The spindle turns a motor's torque into the pull that closes a gripper. Datum: top face of the upper bearing, on the axis, z up, mm.
- Bearings: two, bore 10, each 6 wide, downward from the datum; inner ring 14 outside.
- Above: spring discs, bore 12.2, from z 2; a retainer, bore 11, z 11.5 to 16.5.
- Bronze nut, 2 mm advance a turn, must not run back at friction 0.1. It works between z 18.7 and 54. Free room ends at z 56.7, of which the screw's rise under load takes up to 1.8.
- Coupling hub: bore 8 H7, 8.5 long, under the bearings, on a 2 x 2 x 6 key; then a lock nut M8 x 1, 4 high.
- Drive wheel's bush: bore 6, z −25.5 to −35.5, kept by a 0.7 circlip.
- Floor: z −37.8.
- Loads: 1380 N upward, 1.09 N m.
- 400 a year.

Everything is threaded onto this spindle from one end or the other, so its diameters fall in steps from a single collar. The collar is 13 mm across and 1.5 mm thick, which fits under the discs. The upper end stays at 10 mm and passes the retainer.

The thread is Tr10 x 2. Its lead angle of 4 degrees locks it down to a friction of 0.07. It runs out in a groove 7.3 mm in diameter. Below the collar come the 10 mm bearing seat, the 8 mm hub seat with its keyway, M8 x 1 and a 6 mm tail. The bearing seat ends 0.2 mm early, so the hub presses on the inner ring and not on the screw's shoulder.

The upward pull leaves through the lock nut, so the 6.4 mm relief above its thread is the weakest section: 1380 / 32 = 43 N/mm² plus clamping. Quenched and tempered 42CrMo4 carries this easily. It is turned from both ends, and the seats are ground.

The model, in CadQuery:

```python
"""Lead screw."""

import math
import cadquery as cq

CEILING_Z = 53
LEAD_IN = 0.5
TR_D, TR_PITCH, TR_ANGLE, TR_CREST_GAP, TR_PLAY = 10, 2, 30, 0.25, 0.05
TR_CHAMFER = 1.5  # trims the threads' ends and leads them in
SCREW_TOP, SCREW_BOTTOM, RUNOUT_Z = 53.5, -37.2, 12  # from the collar's seat
COLLAR_D, COLLAR_T, RUNOUT_D, RUNOUT_L = 13, 1.5, 7.3, 4
HUB_BORE, HUB_PLAY, TAIL_D, TAIL_PLAY, SHORT = 8, 0.02, 6, 0.03, 0.2  # SHORT: a seat ends so far inside what is clamped on it
LOCK_RELIEF_D = 6.4
LOCK_RELIEF_W = 1.6
BEARING_BORE = 10
BEARING_W = 6
DISCS = 5
DISC_FITTED = 1.9
CUP_LIP = 2
PILOT_H = 1
SCREW_Z = CEILING_Z - PILOT_H - DISCS * DISC_FITTED - CUP_LIP
FACE_W = 6
GEAR_Z = 7
BUSH_L = 10
BUSH_FLANGE_T = 2
BUSH_END_PLAY = 0.1
CLIP_GROOVE_D = 5.7
CLIP_GROOVE_W = 0.8
KEY_W = 2
KEY_L = 6
KEY_SUNK = 1.2
SPIDER_ROOM = 7
HUB_Z = GEAR_Z + FACE_W + SPIDER_ROOM
RELIEF_Z = HUB_Z - SHORT - SCREW_Z  # from the collar's seat, as the next three
KEY_Z = (RELIEF_Z + LOCK_RELIEF_W + SHORT - 2 * BEARING_W) / 2
TAIL_Z = GEAR_Z - BUSH_FLANGE_T + BUSH_L + BUSH_END_PLAY - SCREW_Z
CLIP_Z = GEAR_Z - BUSH_FLANGE_T - CLIP_GROOVE_W - SCREW_Z


def tan(degrees):
    return math.tan(math.radians(degrees))


def turned(*points):
    """A solid of revolution about z through (radius, z) points."""
    return cq.Workplane("XZ").polyline(points).close().revolve(360, (0, 0, 0), (0, 1, 0))


def shaft_keyway(d):
    """On +x of a shaft along z, about z = 0."""
    return cq.Workplane("YZ").workplane(offset=d / 2 - KEY_SUNK).slot2D(KEY_L, KEY_W, 90).extrude(KEY_W)


def thread_groove(floor, mouth, z):
    """One turn of a trapezoidal groove between two radii, whose middle starts on +x at z."""
    pitch_r = (TR_D - TR_PITCH / 2) / 2
    way = math.copysign(1, mouth - floor)
    a, b = ((TR_PITCH / 2 + TR_PLAY) / 2 + way * (r - pitch_r) * tan(TR_ANGLE / 2) for r in (floor, mouth))
    path = cq.Workplane(obj=cq.Wire.makeHelix(TR_PITCH, TR_PITCH, pitch_r, center=cq.Vector(0, 0, z)))
    return (
        cq.Workplane("XZ")
        .polyline([(floor, z - a), (mouth, z - b), (mouth, z + b), (floor, z + a)])
        .close()
        .sweep(path, isFrenet=True)
    )


def screw_profile():
    """(radius, z) from the tip down to the tail; z = 0 is the collar's seat."""
    crest, seat, hub, lock, tail = TR_D / 2, BEARING_BORE / 2, (HUB_BORE - HUB_PLAY) / 2, HUB_BORE / 2, (TAIL_D - TAIL_PLAY) / 2
    runout, step, relief = RUNOUT_Z + RUNOUT_L, SHORT - 2 * BEARING_W, RELIEF_Z + LOCK_RELIEF_W
    return [(crest - TR_CHAMFER, SCREW_TOP), (crest, SCREW_TOP - TR_CHAMFER),
            (crest, runout + crest - RUNOUT_D / 2), (RUNOUT_D / 2, runout), (RUNOUT_D / 2, RUNOUT_Z), (crest, RUNOUT_Z), (crest, COLLAR_T),
            (COLLAR_D / 2, COLLAR_T), (COLLAR_D / 2, 0), (seat, 0), (seat, step + LEAD_IN), (seat - LEAD_IN, step), (hub, step),
            (hub, relief), (LOCK_RELIEF_D / 2, relief), (LOCK_RELIEF_D / 2, RELIEF_Z), (lock, RELIEF_Z),
            (lock, TAIL_Z + LEAD_IN), (lock - LEAD_IN, TAIL_Z), (tail, TAIL_Z),
            (tail, CLIP_Z + CLIP_GROOVE_W), (CLIP_GROOVE_D / 2, CLIP_Z + CLIP_GROOVE_W), (CLIP_GROOVE_D / 2, CLIP_Z), (tail, CLIP_Z),
            (tail, SCREW_BOTTOM + 0.3), (tail - 0.3, SCREW_BOTTOM)]


screw = turned((0, SCREW_TOP), *screw_profile(), (0, SCREW_BOTTOM))
groove = thread_groove((TR_D - TR_PITCH) / 2 - TR_CREST_GAP, TR_D / 2 + 0.2, SCREW_TOP)
for k in range(int((SCREW_TOP - RUNOUT_Z) / TR_PITCH) + 1):
    screw = screw.cut(groove.translate((0, 0, -k * TR_PITCH)))
screw = screw.cut(shaft_keyway(HUB_BORE).translate((0, 0, KEY_Z)))

result = screw
```
